- Keeps water, grit and fingers away from the belt drive on the side of a scrub head.
- Datum: the motor pulley's axis on the head's flat side plate; distances aft and up.
- The driven pulley's axis is at (105, −165.5) mm. Over its belt it measures 88.4 mm. The motor pulley is 31 mm across.
- Both pulleys end 25 mm from the plate.
- A side wiper moves up and down 35 mm from the plate.
- M6 threads in the plate at (−46, 43), (43, 43), (127, −76) and (167, −202). Each screw has a steel sleeve 8 mm across.
- A foam gasket, squeezed to 2 mm, lies on the plate.
- 800 a year, with low tool cost.

Only 10 mm lie between the pulleys and the moving wiper, and the cover's wall and the gaps on both its sides have to share them. A vacuum-formed ABS shell, drawn with a 3 mm wall, fits. Its tool is cheap enough for 800 pieces a year.

The pocket stands 30 mm high on a flat rim. With the gasket its outside is 32 mm from the plate, 3 mm short of the wiper. Its inside is at 29 mm, 4 mm clear of the pulleys.

In plan the pocket is a slot with round ends about the two axes, 52 mm in radius at the rim. It narrows by 1 in 15 so that it leaves the tool, and still clears the belt by about 3 mm at the pulley's outer face. The top edge is rounded to 6 mm. A formed sheet can't follow a sharp corner at the pocket's foot, so the foot has radii of 4 mm inside and 1 mm outside, which keep the wall even round the bend. About 4 mm of flat rim still press the gasket on the plate at the narrowest place, beside a screw.

The rim reaches out to the four screws. Its holes are 8.2 mm wide for the sleeves, which take the screws' load off the plastic and set the gasket's squeeze.

The part in build123d (millimetres):

```python
"""Belt cover, drawn on the bare plate: x points out from the plate, y aft and z up.

The brief's datum lies at (464, 560, 268). The squeezed gasket moves the cover 2 mm further out.
"""

import math
from contextlib import suppress
from functools import cache
from build123d import *

SIDE = Plane.YZ  # sketch in (y, z), depth along x
UP = (0, 0, 1)


def at(point, way=UP, x=None):
    """A place whose z axis points along way."""
    return Location(Plane(point, x_dir=x, z_dir=way))


def polar(radius, degrees, centre=(0, 0)):
    return centre[0] + radius * math.cos(math.radians(degrees)), centre[1] + radius * math.sin(math.radians(degrees))


def rect(u0, u1, v0, v1, radius=0):
    return [(u0, v0, radius), (u1, v0, radius), (u1, v1, radius), (u0, v1, radius)]


def contour(corners, inset=0):
    """A closed wire through corners (u, v, radius), with each side moved inward by inset (one number, or one a side)."""
    count = len(corners)
    points = [Vector(*c[:2]) for c in corners]
    hand = math.copysign(1, sum(points[k - 1].cross(points[k]).Z for k in range(count)))
    insets = inset if isinstance(inset, list) else [inset] * count
    ways = [(points[(k + 1) % count] - points[k]).normalized() for k in range(count)]
    turns = []
    for k, corner in enumerate(corners):
        into, out, before, after = ways[k - 1], ways[k], insets[k - 1], insets[k]
        sine = into.cross(out).Z
        tip = points[k] + (out * before - into * after) * (hand / sine)
        radius = corner[2] if len(corner) > 2 else 0
        radius = radius and max(radius - math.copysign(1, sine * hand) * (before + after) / 2, 0)
        half = math.atan2(abs(sine), into.dot(out)) / 2
        reach = radius * math.tan(half)
        turns.append((tip - into * reach, tip + (out - into).normalized() * radius * (1 / math.cos(half) - 1), tip + out * reach, radius))
    edges = []
    for (start, middle, end, radius), following in zip(turns, turns[1:] + turns[:1]):
        if radius:
            edges.append(Edge.make_three_point_arc(start, middle, end))
        if (following[0] - end).length > 1e-6:
            edges.append(Edge.make_line(end, following[0]))
    return Wire(edges)


def lofted(sections, inset=0):
    """A smooth solid through sections (plane, corners), its skin moved inward by inset, square to itself."""
    nets = [[plane.from_local_coords(c[:2]) for c in corners] for plane, corners in sections]
    wires = []
    for k, (plane, corners) in enumerate(sections):
        before, here, after = nets[max(k - 1, 0)], nets[k], nets[min(k + 1, len(nets) - 1)]
        insets = []
        for i in range(len(corners)):
            j = (i + 1) % len(corners)
            side = here[j] - here[i]
            steps = [b[i] + b[j] - a[i] - a[j] for a, b in ((before, here), (here, after)) if a is not b]
            normal = side.cross(sum((s / s.length**2 for s in steps), Vector())).normalized()
            insets.append(inset / abs(normal.dot(side.cross(plane.z_dir).normalized())))
        wires.append(plane * contour(corners, insets))
    return Solid.make_loft(wires, ruled=len(wires) == 2)


def sharp_edges(shape, only=lambda middle: True, sharper=20):
    """The edges at which the skin turns by more than the given angle."""
    faces = {}
    for face in shape.faces():
        for edge in face.edges():
            faces.setdefault(edge, []).append(face)
    return [e for e, f in faces.items() if len(f) == 2 and only(e @ 0.5) and f[0].normal_at(e @ 0.5).get_angle(f[1].normal_at(e @ 0.5)) > sharper]


def soften(shape, radius, only=lambda middle: True, sharper=20):
    """Rounds the sharp edges."""
    solids = shape.solids()
    shape = solids.sort_by(SortBy.VOLUME)[-1] if len(solids) > 1 else solids[0]
    sharp = sharp_edges(shape, only, sharper)
    for ease in (0, 0.2, -0.2, 0.4, -0.4):  # a blend that ends on a seam closes with a slightly different radius
        with suppress(ValueError):
            return shape.fillet(radius - ease, sharp).solid()
    raise ValueError(f"no room for a radius of {radius}")


def upright(point, way):
    """A place that looks along way, with its y axis up."""
    return at(point, way, Vector(UP).cross(Vector(way)))


def across(x, point, side=1):
    """A place at x and (y, z), looking out to that side."""
    return upright((x * side, *point), (side, 0, 0))


def lever(start, end, start_r, end_r):
    """The corners of a bar with round ends about two points."""
    a, b = Vector(*start), Vector(*end)
    heading = math.degrees(math.atan2((b - a).Y, (b - a).X))
    spread = math.degrees(math.acos((start_r - end_r) / (b - a).length))
    tip = [(*polar(end_r / math.cos(math.radians(spread / 2)), heading + hand * spread / 2, end), end_r) for hand in (-1, 1)]
    heel = (180 - spread) / 2
    return tip + [(*polar(start_r / math.cos(math.radians(heel)), heading + 180 + hand * heel, start), start_r) for hand in (-1, 1)]


def pad(plane, corners, depth, mode=Mode.ADD, both=False):
    extrude(plane * Face(contour(corners)), depth, dir=plane.z_dir, both=both, mode=mode)


def drill(places, diameter, reach=20):
    with Locations(*places):
        Cylinder(diameter / 2, 2 * reach, mode=Mode.SUBTRACT)


def slab(x0, x1, y0, y1, z0, z1, radius=0, mode=Mode.ADD):
    """A box with its upright edges rounded."""
    pad(Plane.XY.offset(z0), rect(x0, x1, y0, y1, radius), z1 - z0, mode)


PLATE_T = 6
SLEEVE_HOLE = 8.2
HEAD_Y = 560
BRUSH_D = 205
BRUSH_OFFSET = 105
DRIVEN = (HEAD_Y + BRUSH_OFFSET, BRUSH_D / 2)
MOTOR = (HEAD_Y, 268)
HEAD_IN = 458
HEAD_OUT = HEAD_IN + PLATE_T
BELT_COVER_R, BELT_COVER_H, BELT_COVER_T = 50, 30, 3
BELT_COVER_FOOT_R = 1  # outside, where the pocket rises from the rim; inside it is larger by the wall
BELT_COVER_SCREWS = [across(HEAD_OUT, p) for p in ((514, 311), (603, 311), (687, 192), (727, 66))]


@cache
def belt_cover_skin(w=0):
    """The outside of the belt cover, in the side plate's plane; it narrows by its draft."""
    rows = [(SIDE.offset(HEAD_OUT + rise), lever(MOTOR, DRIVEN, BELT_COVER_R + 2 - rise / 15, BELT_COVER_R + 2 - rise / 15)) for rise in (-10, BELT_COVER_H - w)]
    return soften(lofted(rows, w), 6 - w, lambda p: p.X > HEAD_OUT)


BELT_COVER_RIM = [(494, 262, 50), (633, 40, 30), (743, 42, 12), (727, 140, 40), (703, 206, 14), (660, 232, 30), (616, 327, 14), (499, 327, 14)]

def foot(x):
    """Picks the edges round the pocket's foot at x, and leaves the screw holes and the rim's outline."""
    middle = Edge.make_line((x, *MOTOR), (x, *DRIVEN))
    return lambda p: abs(p.X - x) < 0.01 and middle.distance_to(Vertex(*p)) < BELT_COVER_R + 5


with BuildPart() as cover:
    add(belt_cover_skin())
    slab(HEAD_OUT - 20, HEAD_OUT, 400, 900, 0, 400, mode=Mode.SUBTRACT)
    pad(SIDE.offset(HEAD_OUT), BELT_COVER_RIM, BELT_COVER_T)
    add(belt_cover_skin(BELT_COVER_T), mode=Mode.SUBTRACT)
    drill(BELT_COVER_SCREWS, SLEEVE_HOLE, 8)

# a formed sheet bends round the foot with an even wall
inside_rounded = soften(cover.part, BELT_COVER_FOOT_R + BELT_COVER_T, foot(HEAD_OUT))
result = soften(inside_rounded, BELT_COVER_FOOT_R, foot(HEAD_OUT + BELT_COVER_T))
```
